A friction disc in a motor's holding brake is squeezed between a moving armature and a fixed plate. We need the fixed plate, 6,000 a year.

Take the friction face as datum and the shaft as centre. The disc rubs from 45 to 57 mm radius and is pressed on with 1,340 N; this face takes 24 N m of the holding torque. Three M5 screws on a 125 mm circle, 120° apart, pull the plate against 9 mm bushes on the friction side. A splined hub, 68 mm across, turns in the middle, and the surrounding housing is 152 mm inside.

Live winding links begin 7.8 mm behind the friction face, and 3 mm of air must remain to them. Two brake leads with a 5 × 4 mm plug must get past the rim, 75° clockwise of one screw as seen from the winding. The disc has to run free with a gap of only 0.3 mm.

With 3 mm of air to the winding, only 4.8 mm is left for plate and screw heads together. I make the plate 4.6 mm thick and sink the heads into it: 5.5 mm holes with 11.2 mm countersinks on the winding's side, which still leave 1.75 mm of straight hole below.

It is blanked from mild steel S235. Both faces are then ground, because any error in flatness comes straight out of the 0.3 mm gap. Holes and countersinks are drilled in a jig.

The outside is 142 mm, which leaves 2.9 mm of metal beyond each countersink and 5 mm to the housing. The 84 mm bore clears the hub by 8 mm and stays inside the rubbing ring. A round notch of 12 mm in the rim lets the plug through. Between its three screws the plate sags slightly under the springs. It straightens when the brake is released, so the disc keeps its 0.3 mm, but the brake's magnet has to pull the armature back over the 0.3 mm and the sag together.

CAD program (CadQuery, mm):

```python
"""Fixed plate. z = 0 is the friction face."""

import math
import cadquery as cq

BRAKE_D = 140
BRAKE_PCD = 125
LEAD_WAY = 12  # a round notch in armature and fixed plate passes the supply leads with their plug
FIXED_T = 4.6
FIXED_D = 142
FIXED_BORE = 84
BUSH_ANGLES = range(15, 360, 120)


def polar(radius, degrees):
    return (radius * math.cos(math.radians(degrees)), radius * math.sin(math.radians(degrees)))


def circle_of(pcd, angles):
    return [polar(pcd / 2, a) for a in angles]


PLATE_HOLES = circle_of(BRAKE_PCD, range(0, 360, 120))
PLATE_LEAD_WAY = polar(BRAKE_D / 2, BUSH_ANGLES[0] - 90)

plate = (
    cq.Workplane("XY")
    .circle(FIXED_D / 2)
    .circle(FIXED_BORE / 2)
    .extrude(FIXED_T)
    .faces(">Z")
    .workplane(origin=(0, 0, FIXED_T))
    .pushPoints([PLATE_LEAD_WAY])
    .hole(LEAD_WAY)
    .pushPoints(PLATE_HOLES)
    .cskHole(5.5, 11.2, 90)
)

result = plate
```
